- Protects the battery of a tracked chassis from below when the loaded machine rides onto a rock or kerb, forwards or backwards.
- Datum: middle of the battery's underside, 98 mm above the ground. The case is 230 wide and 228 long. A foam frame, squeezed to 3.5 mm, fills the gap under it.
- To each side stands an upright 10 mm steel runner; their inner faces are 258 apart. They carry the load to the frame, and their front ends slope at 30 degrees.
- Ahead, a cross tube 70 wide has its middle 154 forward and its underside 27 above the datum.
- Behind, the space is open for 290 mm. The battery goes in and out from above.
- Load: 7.5 kN upward from a rock under the middle.
- Nothing may hang lower than 80 mm above the ground. Water and grit must drain.
- Yearly need: 150.

A rock can strike anywhere, so the whole underside has to be plate, with a slope at each end for the machine to slide up.

I take 8 mm S355, laser cut and bent. It fills the 258 mm between the runners and is welded to them. Across that span 7.5 kN gives 7500 × 258 / 4 / (234 × 8² / 6) = 194 MPa, and it bows about 1.3 mm as a simple beam, within the 3.5 mm gap. At 5 mm thickness the stress would be 496 MPa, past yield.

The upper faces of flat and ramps, drawn on to sharp corners, meet 234 mm apart, a little more than the case's length. The front ramp rises at 30 degrees, like the runners, until it meets the tube's underside, where it is welded. The rear one rises at 40 degrees until its lower edge reaches that height. Inner bend radii are 18 mm.

Four notches in the side edges, 12 deep and 30 long, drain it beside the case. The rear ramp's open edges are broken by 0.3 mm.

CAD program (CadQuery, mm):

```python
"""Shelf, from the middle of its upper face, 3.5 mm below the battery's underside; -y is forward, z up."""

import math
import cadquery as cq

PLATE_T = 10
BEAM_BOTTOM = 125
TUBE_H = 40
TUBE_TOP = BEAM_BOTTOM + TUBE_H
RAIL_X = 134
PACK_D = 228
PACK_H = 65
PACK_TOP = TUBE_TOP - 2
PAD_SQUEEZED = 3.5
SHELF_T, SHELF_R, SHELF_FLAT, FRONT_RAMP, REAR_RAMP = 8, 18, PACK_D + 6, 30, 40
SHELF_Z = PACK_TOP - PACK_H - PAD_SQUEEZED  # its upper face
SHELF_DROP = BEAM_BOTTOM - SHELF_Z
SHELF_W = 2 * RAIL_X - PLATE_T
DRAIN_W, DRAIN_L, DRAIN_R, DRAIN_STEP = 12, 30, 6, 100  # notches in its edges, beside the pack, let water and grit out
EDGE_BREAK = 0.3  # the skid's open cut edges are brushed before welding


def outline(flat, corners):
    """A flat outline through corners (x, y, radius)."""
    points = [cq.Vector(x, y) for x, y, _ in corners]
    for i, (x, y, radius) in enumerate(corners):
        corner = points[i]
        back = (points[i - 1] - corner).normalized()
        ahead = (points[(i + 1) % len(points)] - corner).normalized()
        half = back.getAngle(ahead) / 2
        start = corner + back * (radius / math.tan(half))
        flat = flat.lineTo(start.x, start.y) if i else flat.moveTo(start.x, start.y)
        if radius:
            end = corner + ahead * (radius / math.tan(half))
            middle = corner + (back + ahead).normalized() * (radius / math.sin(half) - radius)
            flat = flat.threePointArc((middle.x, middle.y), (end.x, end.y))
    return flat.close()


def ramp_foot(angle):
    """Where a ramp meets the shelf's underside, from the shelf's middle."""
    return SHELF_FLAT / 2 + SHELF_T * math.tan(math.radians(angle / 2))


RAMPS = {-1: (FRONT_RAMP, SHELF_DROP / math.sin(math.radians(FRONT_RAMP))),
         1: (REAR_RAMP, (SHELF_DROP + SHELF_T * math.cos(math.radians(REAR_RAMP))) / math.sin(math.radians(REAR_RAMP)))}


def shelf_drains():
    return (
        cq.Workplane("XY")
        .rarray(SHELF_W, DRAIN_STEP, 2, 2)
        .rect(2 * (DRAIN_W - DRAIN_R), DRAIN_L - 2 * DRAIN_R)
        .offset2D(DRAIN_R)
        .extrude(-SHELF_T)
    )


corners = []
for way, (angle, length) in RAMPS.items():
    cos, sin = math.cos(math.radians(angle)), math.sin(math.radians(angle))
    y, z = SHELF_FLAT / 2 + length * cos, length * sin
    ramp = [(ramp_foot(angle), -SHELF_T, SHELF_R + SHELF_T), (y + SHELF_T * sin, z - SHELF_T * cos, 0), (y, z, 0), (SHELF_FLAT / 2, 0, SHELF_R)]
    corners += [(way * y, z, radius) for y, z, radius in ramp[::way]]

shelf = outline(cq.Workplane("YZ", origin=(-SHELF_W / 2, 0, 0)), corners).extrude(SHELF_W)
shelf = shelf.edges("|X").sort(lambda e: e.Center().y)[-2:].chamfer(EDGE_BREAK)
shelf = shelf.cut(shelf_drains())

result = shelf
```
